Please design the loose half of a clamp that fixes a tool holder to a polished 28 mm tube. The other half belongs to the holder: 12 mm thick, rounded to 50 mm outside, with two M4 threads 35 mm apart, one each side of the tube. Its parting face lies 0.5 mm short of the tube's centre.

The tool weighs 0.5 kg and sits 47 mm from the tube's centre. A hard stop pushes it sideways with about 41 N, so the clamp must resist 1.9 Nm without slipping. Operators shift the holders by hand and need to reach the screws from behind the tube. Three per unit, 150 a year.

To grip, the halves must not meet. This one also ends 0.5 mm short of the tube's centre, which leaves a 1 mm gap for the screws to close. Two M4 at 2 kN each press both halves on with 4 kN: 0.15 × 2 × 4,000 × 0.014 = 17 Nm against slipping, where 1.9 Nm is asked.

The outline continues the holder's: a half ring, 50 mm outside, 28 mm inside and 12 mm thick. Its bore has the tube's own diameter, so it bears all round and does not mark the polish.

The screw holes are 4.5 mm and pass the bore with 1.25 mm of metal between. Counterbores from behind put the heads 14.5 mm from the centre, where a key reaches them; 14 mm of metal stays under each. The counterbores break out of the round outside, and just under the heads the holes' outer wall thins to about 0.6 mm. It is milled from 6061 plate in two set-ups, stood up for the holes, then tumbled and anodised black.

CAD program (CadQuery, mm):

```python
"""Holder cap."""

import cadquery as cq

CLEAR = {3: 3.4, 4: 4.5, 5: 5.5, 6: 6.6, 8: 9}
SINK = {4: 7.5, 5: 9.5, 6: 11, 8: 14}  # counterbores for ISO 4762 heads
TUBE_D = 28
HOLDER_T, HOLDER_D, HOLDER_SPLIT = 12, 50, 1
HOLDER_SCREW_Y = 17.5
HOLDER_SCREW_X = 14.5
SIDES = (-1, 1)

screws = [(side * HOLDER_SCREW_Y, 0) for side in SIDES]
screw_plane = cq.Workplane("YZ", origin=(-HOLDER_D / 2, 0, 0))

ring = (
    cq.Workplane("XY")
    .circle(HOLDER_D / 2)
    .circle(TUBE_D / 2)
    .extrude(HOLDER_T / 2, both=True)
)
other_half = (
    cq.Workplane("XY", origin=(-HOLDER_SPLIT / 2, 0, 0))
    .box(HOLDER_D, 2 * HOLDER_D, 2 * HOLDER_T, centered=(False, True, True))
)

cap = (
    ring.cut(other_half)
    .cut(screw_plane.pushPoints(screws).circle(CLEAR[4] / 2).extrude(HOLDER_D / 2))
    .cut(screw_plane.pushPoints(screws).circle(SINK[4] / 2).extrude(HOLDER_D / 2 - HOLDER_SCREW_X))
)

result = cap
```
